We need the housing that carries a lamp's bowl shade and hides its bulb holder. It turns with the shade, round a holder that stands still. Heights are along its axis from its small end.

- A bearing bush is soldered inside the small end. Its nose is 14.9 mm across, and behind that it seats on a cone at 25 degrees to the end face, out to 20 mm across.
- A bracket 28 x 14 mm stands at heights 9 to 23, then the holder, 38 mm across, from 23 to 63.
- The bowl is 0.5 mm brass with an outside radius of 84 mm, its centre on the axis at height 130.5. It has a 44 mm hole round the axis and must be held for good, without turning on this piece.

The bowl weighs 0.2 kg. A hand on it can bend the housing with about 4 N m. The surface is bright and in full view, and gets warm from a 40 W bulb. Yearly need: 1,500.

One thin round skin can do all of this, so I spin it from 0.6 mm brass C260. The barrel's bore is 40.8 mm, which leaves 1.4 mm round the holder. As a tube it is ample: 4,000 N mm on a section of about 800 mm³ is 5 MPa. The soldered small end is the place to test.

The domed back rises at the bush's cone angle, round a 15 mm hole. The barrel carries two raised rings.

At the open end the wall flares to 51 mm and folds back, so a ring of it seats on the bowl's outside. A spigot, 43.6 mm across, then goes through the bowl's hole and is curled over inside to 47 mm. The bowl's edge is trapped between fold and curl, without screws. Solder stops it turning. Soldering comes before the nickel plating, which would otherwise be spoilt by the heat.

The model, in OpenSCAD:

```openscad
// Socket cup.

$fn = 96;

cup_hole = 15;
cup_t = 0.6;
cup_bore = 40.8;
cup_rings = [36, 41.5];
cup_ring_w = 2.2;
cup_ring_h = 0.7;
cup_steps = [  // the inside's radius, place and corner radius
    [6.8, cup_t, 1.2], [14.6, 4.3, 15], [18.2, 11.1, 0.9], [20.9, 11.1, 0.5], [21, 12.8, 0.8],
    [22.7, 13.4, 1], [22.6, 15.6, 1.2], [cup_bore / 2, 17.2, 1.8]
];
flare_d = 51;
flare_at = 45.5;
flare_r = 4;
fold_at = 48.6;
fold_r = 0.5;
// the cup's spigot passes through the shade and is curled over inside
shade_hole = 44;
curl_d = 47;
hem_r = 0.8;
shade_d = 168;
shade_at = 130.5;
shade_t = 0.5;

curled = true;
eps = 0.01;

// The place at radius r about the cup's axis that lies so far off the outside of the bowl.
function on_bowl(r, off) = [r, shade_at - sqrt(pow(shade_d / 2 + off, 2) - r * r)];

function right(d) = [d.y, -d.x];

// The points of a polyline with rounded corners, moved off to its right.
function rounded(points, radii, off) =
    let (
        last = len(points) - 1,
        dirs = [for (i = [0 : last - 1]) let (d = points[i + 1] - points[i]) d / norm(d)]
    )
    [
        points[0] + right(dirs[0]) * off,
        for (i = [1 : last - 1])
            let (
                u = dirs[i - 1],
                v = dirs[i],
                r = radii[i - 1],
                turn = atan2(u.x * v.y - u.y * v.x, u * v),
                side = sign(turn),  // 1 where the line turns left
                centre = points[i] - u * (r * tan(abs(turn) / 2)) - right(u) * (side * r),
                steps = ceil(abs(turn) / 360 * $fn)
            )
            for (k = [0 : steps])
                let (a = turn * k / steps, d = u * cos(a) - right(u) * sin(a))
                centre + right(d) * (side * r + off),
        points[last] + right(dirs[last - 1]) * off
    ];

// The inside of the socket cup: dome, bead, rings, the folded flare that seats on the bowl, and the spigot.
function cup_line(curled = true, off = 0) =
    let (
        r = cup_bore / 2,
        fold = flare_d / 2 - cup_t,
        spigot = shade_hole / 2 - hem_r,
        inside = -shade_t - cup_t,
        rings = [
            for (z = cup_rings) each [
                [r, z - cup_ring_w / 2, 0.9],
                [r + cup_ring_h, z, 0.8],
                [r, z + cup_ring_w / 2, 0.9]
            ]
        ],
        corners = [
            each cup_steps,
            each rings,
            [r, flare_at, flare_r],
            [fold, fold_at, fold_r],
            [each on_bowl(fold, cup_t), fold_r],
            [each on_bowl(spigot, cup_t), hem_r],
            if (curled) [each on_bowl(spigot, inside), hem_r]
        ],
        end = curled
            ? on_bowl(curl_d / 2, inside)
            : [spigot, on_bowl(spigot, inside).y + curl_d / 2 - spigot]
    )
    rounded([[0, cup_t], for (c = corners) [c.x, c.y], end], [for (c = corners) c.z], off);

function reversed(path) = [for (i = [len(path) - 1 : -1 : 0]) path[i]];

module cup(curled = true) {
    inner = cup_line(curled);
    outer = reversed(cup_line(curled, cup_t));

    rotate_extrude()
        difference() {
            polygon(concat(inner, outer));
            translate([-eps, -eps])
                square([cup_hole / 2 + eps, flare_d]);
        }
}

cup(curled);
```
